Robot grippers get swapped on their brackets many times, and 6 mm hardened dowels soon wear a hole in aluminium. This part lines that hole.

It sits in a blind bore of 9 H6, 9.9 deep, square to the bracket face of an aluminium block. Measure from that face. Once fitted, it must offer the dowel a hole of 6 +0.01/+0.04. The bracket must rest on the aluminium alone.

At worst a dowel pushes sideways with 890 N. The block warms to about 75 °C, and the part must not work loose at that temperature. Dowels are often offered up slightly off line, by hand. A gripper has six such holes, so plan for 2,400 a year.

Wear and accuracy decide this one. It is turned from O1 tool steel, hardened, then ground inside and out.

The outside is 9.03, a press fit of about 0.03. At 75 °C aluminium outgrows steel by 12 x 10⁻⁶ x 9 x 55 = 0.006, so most of the grip stays. Pressing in closes the bore by about 0.012; it is therefore ground to 6.03 and ends inside the dowel's limits.

At 9.4 long, the bush bottoms in its bore with its end 0.5 under the face, and the bracket never touches it. The wall is 1.5. Under 890 N the aluminium bears 890/(9 x 9.4) = 10.5 MPa.

A chamfer of 0.4 at the mouth guides a dowel that arrives off line. One of 0.3 on the inner end starts the bush in its bore.

The part in CadQuery (millimetres):

```python
"""Dowel bush. Its mouth end lies at z = 0, which is 0.5 under the bracket face once fitted; +z points out of the block."""

import cadquery as cq

LEAD = 0.3  # lead-in chamfer of bores and shaft ends
TIGHT = 0.03  # interference of a made piece that is pressed in
NAAMS_HOLE_DEPTH = 9.9
DOWEL_BUSH_D, DOWEL_BUSH_BORE, DOWEL_BUSH_MOUTH = 9, 6.03, 0.4  # pressing in closes the bore by 0.012, to the NAAMS 6 +0.01/+0.04
DOWEL_BUSH_SINK = 0.5  # under the face, so that the bracket never bears on a bush
DOWEL_BUSH_L = NAAMS_HOLE_DEPTH - DOWEL_BUSH_SINK

bush = (
    cq.Workplane("XY")
    .circle((DOWEL_BUSH_D + TIGHT) / 2)
    .extrude(-DOWEL_BUSH_L)
    .faces("<Z")
    .edges()
    .chamfer(LEAD)
    .faces(">Z")
    .workplane()
    .cskHole(DOWEL_BUSH_BORE, DOWEL_BUSH_BORE + 2 * DOWEL_BUSH_MOUTH, 90)
)

result = bush
```
